Three syringes side by side form the buoyancy engine of an underwater glider. Their front ends sit in a plate; this part steadies the open rear ends.

Seen along the hull axis, with angles from starboard:
- Barrels are 30 mm outside and 28 inside, centred 20 mm from the axis at 30, 150 and 270 degrees.
- Three rails, 10 mm square, lie 30 mm from the axis at 90, 210 and 330 degrees. Each has an M3 thread that runs radially, 1 mm in front of the barrels' ends.
- The plungers, 26.8 mm across, move in and out through the part, which is slid on over their 28 mm thumb discs.
- The end of a lead screw, which turns but does not travel, lies on the axis, 8 mm behind the barrels' ends.
- On the bench, seal friction drags each barrel backward with about 10 N.
- All this sits in a dry tube of 101.6 mm bore, with wires along the top.
- Ten a year.

The part only locates things and holds back 10 N a barrel, so a PLA print 10 mm thick is enough.

Each barrel enters a 30.3 mm seat 6 mm deep. Behind it a 4 mm lip narrows to 28.4, which covers the end of the barrel's wall but lets the 28 mm thumb discs through. The barrels cannot creep back when the plungers are drawn. The rear face ends 4 mm short of the lead screw.

The outline follows its contents: about 3 mm of wall round each barrel, and a block 16 wide round each rail. Nothing but the screw heads reaches beyond 38 mm from the axis, so wires pass freely in the tube.

The rails run through square holes with 0.2 mm of play. A radial M3 screw into each fixes the holder along them and ties the three rails together. It prints flat, with the barrel seats up.

The model, in CadQuery:

```python
"""Barrel holder. A thin collar round barrels and rails; its lip caps the open ends of the barrels, and the plungers pass through it.

z = 0 is the front face, where the barrels enter; z runs aft, x to starboard and y up. Turn it over to print.
BARREL_X and HOLDER_X count aft from the front end of the hull tube.
"""

import math
import cadquery as cq

M3 = 3.4
LEAD_IN = 0.5
RAIL = 10
RAIL_PLAY = 0.2
RAIL_R = 30
SOCKET_HALF = 8
SOCKET_OUT = SOCKET_HALF - 0.5
ENGINE_RAILS = (90, 210, 330)
SYRINGE_R, SYRINGE_ANGLES = 20, (30, 150, 270)  # one between each two rails
BARREL_OD = 30
BARREL_ID = 28
BARREL_X = 70
BARREL_LENGTH = 116
HOLDER_X, HOLDER_T, HOLDER_WALL = 180, 10, 3


def polar(r, angles):
    return [(r * math.cos(math.radians(a)), r * math.sin(math.radians(a))) for a in angles]


def holes(d, depth, spots, lead=0):
    """Cutters for holes from the front face, with a lead-in at the mouth."""
    cutters = cq.Workplane("XY").pushPoints(spots).circle(d / 2).extrude(depth)
    if lead:
        cutters = cutters.union(
            cq.Workplane("XY").pushPoints(spots).circle(d / 2 + lead).extrude(lead, taper=45)
        )
    return cutters


def rail_places():
    """A workplane with a place at each rail, its x pointing away from the axis."""
    return cq.Workplane("XY").polarArray(RAIL_R, ENGINE_RAILS[0], 360, len(ENGINE_RAILS))


SYRINGES = polar(SYRINGE_R, SYRINGE_ANGLES)

sockets = (
    rail_places()
    .rect(2 * SOCKET_OUT, 2 * SOCKET_HALF)
    .extrude(HOLDER_T)
    .edges("|Z")
    .fillet(1.5)
)

holder = cq.Workplane("XY").circle(RAIL_R - 1).extrude(HOLDER_T)
for x, y in SYRINGES:
    holder = holder.union(
        cq.Workplane("XY", origin=(x, y, 0)).circle(BARREL_OD / 2 + HOLDER_WALL).extrude(HOLDER_T)
    )
holder = holder.union(sockets)

# Square holes for the rails, with a lead-in at the aft face
rail_side = RAIL + RAIL_PLAY
holder = (
    holder.cut(rail_places().rect(rail_side, rail_side).extrude(HOLDER_T))
    .faces(">Z")
    .edges("%LINE")
    .filter(lambda e: abs(e.Length() - rail_side) < 0.01)
    .chamfer(LEAD_IN)
)

holder = holder.cut(holes(BARREL_OD + 0.3, BARREL_X + BARREL_LENGTH - HOLDER_X, SYRINGES, lead=0.3))
holder = holder.cut(holes(BARREL_ID + 0.4, HOLDER_T, SYRINGES))

# Screw holes that run outward from the rails
for x, y in polar(RAIL_R, ENGINE_RAILS):
    outward = cq.Plane(origin=(x, y, HOLDER_T / 2), xDir=(0, 0, 1), normal=(x, y, 0))
    holder = holder.cut(cq.Workplane(outward).circle(M3 / 2).extrude(SOCKET_HALF))

result = holder
```
